On top of a cold head's aluminium drive housing, this part closes the crankcase against helium of up to 2.7 MPa and holds the upper guide bush of a 12 mm rod that moves 25 mm and pushes sideways with 26 N. The housing's top face, the datum, is 90 × 90 mm, with a 30 mm bore 17 mm deep, a 30 × 2 mm O-ring in a recess 35.4 mm across, and six M4 threads on a 64 mm circle. The rod's end rises to 23 mm above the datum and the yoke below it to 15 mm under the datum; a 5 mm bore runs down the rod from this end to a 3 mm cross hole just above the yoke, which opens into the crankcase; the bush is 16 mm across and 16 mm long, with a 2 mm collar at its lower end and a seat for a 3 × 8 mm cross pin 5 mm above the collar, and 93 mm are free above the housing. Yearly need: 300.

The bush has to sit low, because the rod's end sinks to 2 mm below the housing's face at the bottom of its stroke. An 11 mm spigot carries the bush down with it, so that 11 mm of rod are still guided there. With the bush's collar it ends 13 mm down, 2 mm above the yoke.

The spigot is 29.95 mm across and centres the cap in the housing. I turn it in one chucking with the bush's 16 mm seat, so that the rod runs true. A 3.1 mm cross hole takes the pin, and the housing's bore then keeps the pin in.

The seat runs on as a blind bore to 25 mm above the face. This leaves the rod 2 mm, under a 7 mm roof. The rod's own bore vents this blind end into the crankcase, so that the rod doesn't pump against trapped helium.

Helium lifts the cap with 2.7 MPa × 984 mm² = 2.7 kN. Six M4 screws carry 443 N each, or 50 MPa.

Their heads are sunk 5 mm into a 76 × 10 mm flange. The cone above starts at 54 mm, 1 mm inside the counterbores. Aluminium 6061-T6 matches the housing.

The part in OpenSCAD (millimetres):

```openscad
// Top cap.

$fn = 96;

CLEAR_M4 = 4.5;
COUNTERBORE_M4 = 8;
SUNK_DEPTH = 5;
SLIP = 0.1;
RUN = 0.05;
CAP_D = 76;
CAP_T = 10;
CAP_PCD = 64;
CAP_FOOT = 54;
CAP_TOP = 28;
CAP_H = 32;
CAP_SPIGOT_D = 30;
CAP_SPIGOT_L = 11;
CAP_ROOM = 25;
BUSH_D = 16;
BUSH_PIN_D = 3;
BUSH_PIN_Z = 5;

eps = 0.01;

module circle_of(pcd, count, start = 0) {
    for (k = [0 : count - 1])
        rotate([0, 0, start + 360 * k / count])
            translate([pcd / 2, 0, 0])
                children();
}

module body() {
    spigot_r = (CAP_SPIGOT_D - RUN) / 2;
    rotate_extrude()
        polygon([
            [0, -CAP_SPIGOT_L],
            [spigot_r, -CAP_SPIGOT_L],
            [spigot_r, 0],
            [CAP_D / 2, 0],
            [CAP_D / 2, CAP_T],
            [CAP_FOOT / 2, CAP_T],
            [CAP_TOP / 2, CAP_H],
            [0, CAP_H]
        ]);
}

module bush_bore() {
    translate([0, 0, -CAP_SPIGOT_L - eps])
        cylinder(d = BUSH_D, h = CAP_SPIGOT_L + CAP_ROOM + eps);
}

module pin_hole() {
    translate([0, 0, BUSH_PIN_Z - CAP_SPIGOT_L])
        rotate([0, 90, 0])
            cylinder(d = BUSH_PIN_D + SLIP, h = CAP_SPIGOT_D / 2 + eps);
}

module screw_hole() {
    translate([0, 0, -eps])
        cylinder(d = CLEAR_M4, h = CAP_T + 2 * eps);
    translate([0, 0, CAP_T - SUNK_DEPTH])
        cylinder(d = COUNTERBORE_M4, h = SUNK_DEPTH + eps);
}

difference() {
    body();
    bush_bore();
    pin_hole();
    circle_of(CAP_PCD, 6) screw_hole();
}
```
